- Top of a walking robot's body. It carries 50 N, closes the body, and lets warm air out. Two a year, indoors.
- Datum: body centre, x to tail, mm.
- Hip axes: (−298, ±198), (0, ±240), (300, ±198). Raised legs sweep to 50 inward of them. Hip posts, M5: 68 inward, 26 each side; inward is square to x, for the front pair 45° tailward.
- Walls, M4: (−145, ±199), (−80, ±211), (83.5, ±183.5), (214.5, ±167.5), (−214, ±17), (358, ±35).
- Rope eyes, two M4 28 apart: centres (−216, ±112), (294, ±96), splayed 48° and 30° tailward.
- Mast, M5: x 71 and 269, y ±75. Under it, M3 heads 3 high: x 151 and 255, y ±34.
- Snap-in parts for 3 mm sheet: grommet 40 x 60 at (105, 0); switches 13 x 19 at (378, 28), (398, 30).
- Stop button, 22: (374, 66). Socket, 16: (392, −13).

The grommet and the two switches snap into 3 mm sheet, and that fixes the thickness. Posts and walls support the sheet on all sides, so 50 N is a light load for it. I choose 6061, cut by laser and anodised. All threads are in the neighbours, so one cut makes every feature.

The sheet is 778 mm long, with a rounded notch at each hip. The notches stay at least 52 mm from the hip axes, a little beyond the sweep of the raised legs.

Twenty-nine slots, 8 mm wide, let the heat out. They lie in six groups between the fixings. Four 8 mm holes take the M3 heads under the mast, which are as high as the deck is thick, so the mast sits flat. The panel holes for button and socket are 0.4 mm over size.

The part in FreeCAD (millimetres):

```python
"""Deck."""

import math
import FreeCAD as App
import Part
from FreeCAD import Vector

STATIONS = {"front": (-298, -198, -135, -124, 1), "middle": (0, -240, -90, -83, 1), "rear": (300, -198, -90, -88, -1)}
CLEAR = {3: 3.4, 4: 4.5, 5: 5.5, 6: 6.6}  # ISO 273, medium
BLOCK = 8
POST_X = 64
POST_DECK_SCREW = 26
DECK_T = 3
DECK_EDGE = [(-362, -60, 200), (-335, -138, 4), (-278, -132, 55), (-237, -176, 60), (-224, -229, 22), (-137, -241, 300), (-69, -248, 18), (-45, -188, 45),
             (30, -186, 45), (62, -215, 25), (214, -201, 16), (246, -148, 45), (340, -144, 60), (374, -180, 8), (416, -120, 70)]
VENT_W = 8
VENTS = [(-329, 18, 5, 0, 140), (-127, 18, 3, 160, 74), (97, 17, 7, 115, 78), (292, 17.5, 4, 0, 58)]  # first x, pitch, count, y each side, length
SIDE_WALL_SCREW = 66
SIDE_WALLS = [(-145, -199, -10.5, (0, SIDE_WALL_SCREW)), (149, -175.5, 7, (-SIDE_WALL_SCREW, SIDE_WALL_SCREW))]  # centre, heading, screws in the deck
CROSS_WALL = (-214, 17, 40)
TAIL_WALL = (358, 35, 86)
ANCHORS = [(-216, -112, -48), (294, -96, -30)]
ANCHOR_SPAN = 28
CABLE_WAY = (105, 0, 40, 60)
CABLE_WAY_R = 8
STOP_AT, STOP_HOLE = (374, 66), 22  # IEC 60947-5-1 panel hole
SOCKET_AT, SOCKET_HOLE = (392, -13), 16
SWITCHES, SWITCH_HOLE = [(378, 28), (398, 30)], (13, 19)
MAST_X = 203
MAST_L = 110
MAST_END_T = 6
MAST_BASE = (60, 280)
MAST_EAR = 75
MAST_EAR_R = 11
MAST_FOOT_SCREW = 34


def polar(r, angle, x=0, y=0):
    return x + r * math.cos(math.radians(angle)), y + r * math.sin(math.radians(angle))


def corners(x, y):
    return [(i * x, j * y) for i in (-1, 1) for j in (-1, 1)]


def plate(edges):
    return Part.Face(Part.Wire(edges)).extrude(Vector(0, 0, DECK_T))


def rounded(points):
    """A plate through (x, y, corner radius)."""
    arcs = []
    for i, (x, y, r) in enumerate(points):
        corner = Vector(x, y, 0)
        before = (Vector(*points[i - 1][:2], 0) - corner).normalize()
        after = (Vector(*points[(i + 1) % len(points)][:2], 0) - corner).normalize()
        half = before.getAngle(after) / 2
        reach = r / math.tan(half)
        middle = corner + (before + after).normalize() * (r / math.sin(half) - r)
        arcs.append((corner + before * reach, middle, corner + after * reach))
    edges = []
    for i, arc in enumerate(arcs):
        edges.append(Part.LineSegment(arcs[i - 1][2], arc[0]).toShape())
        edges.append(Part.Arc(*arc).toShape())
    return plate(edges)


def window(x, y, length, width, radius):
    u, v = length / 2, width / 2
    return rounded([(x - u, y - v, radius), (x + u, y - v, radius), (x + u, y + v, radius), (x - u, y + v, radius)])


def vent(x, y, length):
    """A slot along y, length over its round ends."""
    r = VENT_W / 2
    low, high = y - length / 2 + r, y + length / 2 - r
    a, b, c, d = Vector(x - r, low, 0), Vector(x + r, low, 0), Vector(x + r, high, 0), Vector(x - r, high, 0)
    return plate([
        Part.Arc(a, Vector(x, low - r, 0), b).toShape(),
        Part.LineSegment(b, c).toShape(),
        Part.Arc(c, Vector(x, high + r, 0), d).toShape(),
        Part.LineSegment(d, a).toShape(),
    ])


def both_sides(places):
    """(x, y, heading) on the left, and mirrored on the right."""
    return [(x, s * y, s * turn) for s in (1, -1) for x, y, turn in places]


def laid_out(x, y, turn, points):
    return [polar(v, turn + 90, *polar(u, turn, x, y)) for u, v in points]


FORKS = both_sides([station[:3] for station in STATIONS.values()])
POST_DECK_SCREWS = [p for fork in FORKS for p in laid_out(*fork, [(-POST_X - BLOCK / 2, s * POST_DECK_SCREW) for s in (-1, 1)])]
WALL_DECK_SCREWS = [p for *wall, screws in SIDE_WALLS for place in both_sides([wall]) for p in laid_out(*place, [(u, 0) for u in screws])] + [(x, s * y) for x, y, _ in (CROSS_WALL, TAIL_WALL) for s in (-1, 1)]
ANCHOR_SCREWS = [p for place in both_sides(ANCHORS) for p in laid_out(*place, [(s * ANCHOR_SPAN / 2, 0) for s in (-1, 1)])]
MAST_SCREWS = [(x, s * MAST_EAR) for x in (MAST_BASE[0] + MAST_EAR_R, MAST_BASE[1] - MAST_EAR_R) for s in (-1, 1)]
MAST_FOOT_SCREWS = laid_out(MAST_X, 0, 0, corners((MAST_L - MAST_END_T) / 2, MAST_FOOT_SCREW))


def body_outline():
    return rounded(DECK_EDGE + [(x, -y, r) for x, y, r in reversed(DECK_EDGE)])


def round_holes(points, d):
    return [Part.makeCylinder(d / 2, DECK_T, Vector(x, y, 0)) for x, y in points]


cuts = [vent(first + k * pitch, side, length) for first, pitch, count, y, length in VENTS for k in range(count) for side in {y, -y}]
cuts += round_holes(POST_DECK_SCREWS + MAST_SCREWS, CLEAR[5])
cuts += round_holes(WALL_DECK_SCREWS + ANCHOR_SCREWS, CLEAR[4])
cuts += round_holes(MAST_FOOT_SCREWS, 8)  # room for the screw heads under the mast
cuts += round_holes([STOP_AT], STOP_HOLE + 0.4)
cuts += round_holes([SOCKET_AT], SOCKET_HOLE + 0.4)
cuts += [window(*at, *SWITCH_HOLE, 0.5) for at in SWITCHES]
cuts.append(window(*CABLE_WAY, CABLE_WAY_R))

result = body_outline().cut(cuts)
Part.show(result)
```
